The gear on the motor's shaft in a small servo, 3,000 a year. z = 0 is the underside of the room it runs in; mm.

- Shaft: Ø1.0 steel with a straight knurl, 1.04 over its crests, from z 0 to 1.8. The gear must hold on it at 7 mN m, in both directions.
- Driven wheel: aluminium, 50 teeth, module 0.3, profile shift −0.3, axis 9 away, z 0.4 to 1.4. It floats 0.1 down and up to 0.2 up.
- Housing: the motor is fitted from below with this gear already on it, through a Ø4.2 bore that ends at z 2.1.
- Speed: 32,000 rpm and more.
- The shaft's other end can be supported while the gear is fitted.

A 50-tooth wheel at 9 mm centres leaves 10 teeth, shifted +0.3. The tips measure 3.78 mm and pass the 4.2 mm bore with 0.21 mm all round. A 0.15 mm chamfer on the upper end helps the teeth find the wheel's gaps as the motor goes in.

The tooth force is only 0.007 / 0.0015 = 4.7 N, so brass C360 is strong enough. It is also soft enough to flow into the knurl.

The gear is turned and drilled from bar, then hobbed. The bore has the plain shaft's size, 1.00 to 1.02 mm by gauge, so only the knurl's crests bite, even in the widest bore. A countersink below leads the shaft in.

The length of 1.8 mm uses the whole knurl. It overlaps the wheel by 0.4 mm on each side, so float never shortens the mesh.

The model, in build123d:

```python
"""Motor pinion. Its bore has the plain shaft's size: only the knurl's crests bite, and the brass flows into the furrows"""

import math
from build123d import *

EDGE_BREAK = 0.15
PRESSURE_ANGLE = 20
MOTOR_PINION = (0.3, 10, 0.3, 0.02)
TOOTH_CHAMFER = 0.15
MOTOR_PINION_L = 1.8
MOTOR_SHAFT_D = 1.0
UP = (Align.CENTER, Align.CENTER, Align.MIN)


def facing_down(z):
    return Plane((0, 0, z), x_dir=(1, 0, 0), z_dir=(0, 0, -1))


def polar(radius, angle):
    return radius * math.cos(angle), radius * math.sin(angle)


def tip_d(gear):
    module, teeth, shift, _ = gear
    return module * (teeth + 2 + 2 * shift)


def root_d(gear):
    module, teeth, shift, _ = gear
    return module * (teeth - 2.5 + 2 * shift)


def flank(gear, outside_d):
    """Three points up an involute flank, as (radius, angle from the tooth's middle)."""
    module, teeth, shift, thinning = gear
    alpha = math.radians(PRESSURE_ANGLE)
    base = module * teeth / 2 * math.cos(alpha)
    at_base = (math.pi / 2 + 2 * shift * math.tan(alpha) - thinning / module) / teeth + math.tan(alpha) - alpha
    low, high = max(base, root_d(gear) / 2), outside_d / 2
    rolls = [(r, math.acos(base / r)) for r in (low, (low + high) / 2, high)]
    return [(r, at_base - math.tan(roll) + roll) for r, roll in rolls]


def tooth_gaps(gear):
    """All gaps of a gear whose first tooth lies on +x."""
    teeth, root = gear[1], root_d(gear) / 2
    side = [(r, math.pi / teeth - half) for r, half in flank(gear, tip_d(gear) + 0.02)]
    left, right = [polar(r, a) for r, a in side], [polar(r, -a) for r, a in side]
    with BuildSketch() as gap:
        with BuildLine():
            ThreePointArc(*left)
            Polyline(left[2], (side[2][0] + 0.3, 0), right[2])
            ThreePointArc(*right)
            if side[0][0] > root:
                Polyline(left[0], polar(root, side[0][1] * 0.7), polar(root, -side[0][1] * 0.7), right[0])
            else:
                Line(left[0], right[0])
        make_face()
    with BuildSketch() as gaps:
        with PolarLocations(0, teeth, start_angle=180 / teeth):
            add(gap.sketch)
    return gaps.sketch


with BuildPart() as pinion:
    Cylinder(tip_d(MOTOR_PINION) / 2, MOTOR_PINION_L, align=UP)
    chamfer(pinion.edges().group_by(Axis.Z)[-1], TOOTH_CHAMFER)
    extrude(tooth_gaps(MOTOR_PINION), amount=MOTOR_PINION_L, mode=Mode.SUBTRACT)
    with Locations(facing_down(0)):
        CounterSinkHole(MOTOR_SHAFT_D / 2, MOTOR_SHAFT_D / 2 + EDGE_BREAK, counter_sink_angle=90)

result = pinion.part
```
